On the back of a servo, a free disc turns on a small ball bearing. We need the cap that keeps the bearing on its fixed post.

Zero is the bearing's outer face. The inner ring is 5 mm in the bore, whose edge has a 0.15 mm chamfer, and 5.8 mm across its face; the outer ring's face begins at 7.2 mm. The shields between them turn with the outer ring and lie 0.15 mm below zero. The post ends 0.2 mm below zero and has an M2.5 thread for a screw with a 4.7 mm pan head. The disc surrounds the cap with a well 10.3 mm across, and its own face, 1.8 mm above zero, carries a bracket. The cap must stay below that face and never touch anything that turns.

The bracket can pull along the axis with 42 N. Dry, indoors; 3,000 a year.

The cap has to press on a ring 0.25 mm wide and clear everything round it. So it has a low boss behind: 0.2 mm high, tapering from 7 to 6.6 mm. That covers the inner ring and ends short of the outer one. It reaches 0.4 mm over the shields, which lie 0.15 mm lower. Since the post stops below the ring, the screw's force goes through the ring.

The plate is 9.9 mm across, which leaves 0.2 mm to the well all round and covers the bearing against dirt. At 1.4 mm thick, with the boss, it ends 0.2 mm below the bracket's face.

The hole is 2.6 mm, close round the M2.5 screw, so the screw also centres the cap. A 0.3 mm chamfer behind removes the drill's burr, which would have only 0.2 mm of room over the post.

The bracket's 42 N is the smaller load. Tightened to 0.35 N m, the M2.5 screw pulls with about 0.35 / (0.2 × 0.0025) = 700 N. The two together, 742 N at most, press on the inner ring's flat, 4.4 mm² inside 5.8 mm and outside the chamfer, with 170 MPa. Between the screw's head and the ring, on an arm of 0.95 mm, they bend the plate with about 200 MPa at the edge of the hole. Aluminium 6061-T6 yields at 240 MPa or more, so it holds. Every surface is round, so it is turned from bar.

The model, in FreeCAD:

```python
"""Idler cap. z = 0 is the cap's outer face and z runs toward the bearing, whose outer face, the brief's zero, is at z = 1.6.
The boss behind bears on the inner ring only."""

import FreeCAD as App
import Part
from FreeCAD import Vector

EDGE = 0.3  # chamfer on the hole's rear edge
BREAK = 0.15  # chamfer on the plate's outer edges
CAP_D, CAP_T, CAP_BOSS_D, CAP_BOSS_H, CAP_HOLE = 9.9, 1.4, 7, 0.2, 2.6


def rims(part, z, radius):
    """The circles of this radius that lie at this height."""
    return [
        e
        for e in part.Edges
        if isinstance(e.Curve, Part.Circle)
        and abs(e.Curve.Center.z - z) < 1e-4
        and abs(e.Curve.Radius - radius) < 1e-4
    ]


cap = Part.makeCylinder(CAP_D / 2, CAP_T)
cap = cap.makeChamfer(BREAK, rims(cap, 0, CAP_D / 2) + rims(cap, CAP_T, CAP_D / 2))
boss = Part.makeCone(CAP_BOSS_D / 2, CAP_BOSS_D / 2 - CAP_BOSS_H, CAP_BOSS_H, Vector(0, 0, CAP_T))
cap = cap.fuse(boss).removeSplitter()
cap = cap.cut(Part.makeCylinder(CAP_HOLE / 2, CAP_T + CAP_BOSS_H + 2, Vector(0, 0, -1)))
cap = cap.makeChamfer(EDGE, rims(cap, CAP_T + CAP_BOSS_H, CAP_HOLE / 2))

result = cap
Part.show(result)
```
